Rain cover for the electronics of a quadcopter. Datum: the point where the four arms' axes cross; nose toward -y, z up, mm.
- Lower shell meets it at z-13, on the outline (±31, -120), (±53, -103), (±83, -63), (±83, 80), (±38, 116). M3 screws come up at (±74, ±20).
- Arms leave at 45° to the axes, in rubber sleeves 24 across, from 98 to 120 out. The cover must lift straight off over them, and seal. Under each sleeve a saddle of the lower shell, 22.6 wide and hollowed to fit the sleeve, rises in the line of the wall to z-4.
- Inside: battery to z59 over x±19, y-24 to 80; autopilot to z43 over x±22, y-75 to -45.
- Antenna, 22 across, M8 stud: seat at (0, 102), z60.
- A stick-on membrane vent, 10 across, needs a 4 hole.
- Propellers sweep beyond 119 from the centre along each arm.
- As light as practical; 100 a year.

At a hundred a year, a mould for a shape with bosses, slots and an antenna seat wouldn't pay, so this is sintered in PA12 with a 2 mm wall, and painted. The body rises from the given outline and is cut back to flat facets, with its crown at z = 81 mm over the battery.

Each arm passes through a slot open at the bottom, so the cover drops on from above. The slot is 23.2 mm wide and squeezes the 24 mm sleeve by 0.8 mm. Under the sleeve the lower shell's saddle fills it, with 0.3 mm of play at each side. As drawn, that play doesn't seal: it leaves a slit 9 mm high on each side of the saddle, which must be filled with silicone grease each time the cover goes on. Round the rim a skirt hangs 4 mm below the joint, 0.5 mm clear of the lower shell, and sheds rain past it.

Four bosses, each ribbed to the side wall, have 4 mm holes for heat-set M3 inserts, since threads in the nylon itself would wear with each opening. The antenna stands on a 4 mm floor at the tail. The vent's hole is on the sloping rear facet, where water runs off.

The model, in FreeCAD:

```python
"""Upper shell."""

import math
import FreeCAD as App
import Part
from FreeCAD import Vector

UP = Vector(0, 0, 1)
RIGHT = Vector(1, 0, 0)
SIDES = (-1, 1)
INSERT_D, INSERT_L = 4, 4  # M3 heat-set insert
ARM_D = 20
ARM_TURNS = (225, 315, 45, 135)  # front left, front right, rear right, rear left, as seen from ahead of the nose
FRAME_Z = 13
ARM_SLOT = 23.2
SHELL_T = 2
CROWN_Z = 81
SHELL_RIM = [(31, -120), (53, -103), (83, -63), (83, 80), (38, 116)]
FACETS = [((-31, -120, 15), (31, -120, 15), (0, -111, 56)), ((31, -120, 15), (53, -103, 15), (47, -94, 58)), ((53, -103, 15), (83, -63, 15), (47, -94, 58)),
          ((83, -63, 15), (80, -46, 33), (47, -94, 58)), ((80, -46, 33), (40, -28, 77), (47, -94, 58)), ((83, -63, 15), (83, 80, 15), (80, 0, 33)),
          ((80, -46, 33), (80, 28, 33), (40, -28, 77)), ((80, 28, 33), (83, 80, 15), (36, 40, 76)), ((83, 80, 15), (38, 116, 15), (32, 86, 60)),
          ((-38, 116, 15), (38, 116, 15), (0, 92, 58)), ((-32, 86, 61), (32, 86, 61), (0, 10, 81)), ((-47, -94, 61), (47, -94, 61), (0, -12, 81))]
SHELL_SCREW_XY = (74, 20)
MAST_Y = 102
MAST_Z = 60
MAST_D = 22
VENT_AT = (-17, 82, 62.05)
VENT_LEAN = 14.74


def both_sides(half):
    return half + [(-x, y) for x, y in half[::-1]]


SHELL_SCREW_SPOTS = [(i * SHELL_SCREW_XY[0], j * SHELL_SCREW_XY[1]) for i in SIDES for j in SIDES]


def rim_face(points, z, inset=0):
    corners = [Vector(x, y, z) for x, y in both_sides(points)]
    face = Part.Face(Part.makePolygon(corners + corners[:1]))
    if inset:
        face = face.makeOffset2D(-inset, 2)  # sharp corners
    return face


def canopy(inset):
    """The upper shell's body: the rim's prism, cut back to its facets."""
    body = rim_face(SHELL_RIM, -FRAME_Z, inset).extrude(UP * (CROWN_Z + FRAME_Z - inset))
    for corners in FACETS:
        for s in SIDES if corners[0][0] > 0 else (1,):
            a, b, c = (Vector(s * x, y, z) for x, y, z in corners)
            normal = (b - a).cross(c - a)
            normal.normalize()
            normal = normal * math.copysign(1, normal.dot(a))
            waste = Part.makeBox(800, 800, 400, Vector(-400, -400, 0))
            waste.Placement = App.Placement(a - normal * inset, App.Rotation(UP, normal))
            body = body.cut(waste)
    return body.removeSplitter()


shell = canopy(0)
skirt = rim_face(SHELL_RIM, -FRAME_Z - 4, -2).extrude(UP * 7)  # drip skirt
shell = shell.fuse(skirt).removeSplitter()
shell = shell.cut(rim_face(SHELL_RIM, -FRAME_Z - 4, -0.5).extrude(UP * 4))
mast = Part.makeCylinder(MAST_D / 2 + 1, MAST_Z - 14, Vector(0, MAST_Y, 14))
shell = shell.fuse(mast).removeSplitter()
shell = shell.cut(canopy(SHELL_T))
seat = Part.makeCylinder(MAST_D / 2 + 1, 4, Vector(0, MAST_Y, MAST_Z - 4))
shell = shell.fuse(seat).removeSplitter()
shell = shell.cut(Part.makeCylinder((MAST_D - 3) / 2, 32, Vector(0, MAST_Y, MAST_Z - 4 - 32)))
shell = shell.cut(Part.makeCylinder((MAST_D + 2) / 2, CROWN_Z - MAST_Z, Vector(0, MAST_Y, MAST_Z)))
shell = shell.cut(Part.makeCylinder(8.3 / 2, 10, Vector(0, MAST_Y, MAST_Z - 5)))

vent = Part.makeCylinder(2, 6, Vector(0, 0, -3))
vent.Placement = App.Placement(Vector(*VENT_AT), App.Rotation(RIGHT, -VENT_LEAN))
shell = shell.cut(vent)

bosses = []
for x, y in SHELL_SCREW_SPOTS:  # bosses
    wall_x = x + math.copysign(8, x)
    start = Vector(x, y - 4.5, -FRAME_Z)
    end = Vector(x, y + 4.5, -FRAME_Z)
    nose = Part.Arc(start, Vector(x - math.copysign(4.5, x), y, -FRAME_Z), end).toShape()
    sides = Part.makePolygon([end, Vector(wall_x, y + 4.5, -FRAME_Z), Vector(wall_x, y - 4.5, -FRAME_Z), start])
    bosses.append(Part.Face(Part.Wire([nose] + sides.Edges)).extrude(UP * 12))
shell = shell.fuse(bosses).removeSplitter()
for x, y in SHELL_SCREW_SPOTS:
    shell = shell.cut(Part.makeCylinder(INSERT_D / 2, INSERT_L + 2, Vector(x, y, -FRAME_Z)))

r = ARM_SLOT / 2
p1, p2 = Vector(90, -r, -ARM_D), Vector(90, -r, 0)
p3, p4 = Vector(90, r, 0), Vector(90, r, -ARM_D)
slot = Part.Face(Part.Wire([
    Part.LineSegment(p1, p2).toShape(),
    Part.Arc(p2, Vector(90, 0, r), p3).toShape(),
    Part.LineSegment(p3, p4).toShape(),
    Part.Arc(p4, Vector(90, 0, -ARM_D - r), p1).toShape(),
])).extrude(RIGHT * 40)
for turn in ARM_TURNS:
    shell = shell.cut(slot.rotated(Vector(0, 0, 0), UP, turn))

result = shell.removeSplitter()
Part.show(result)
```
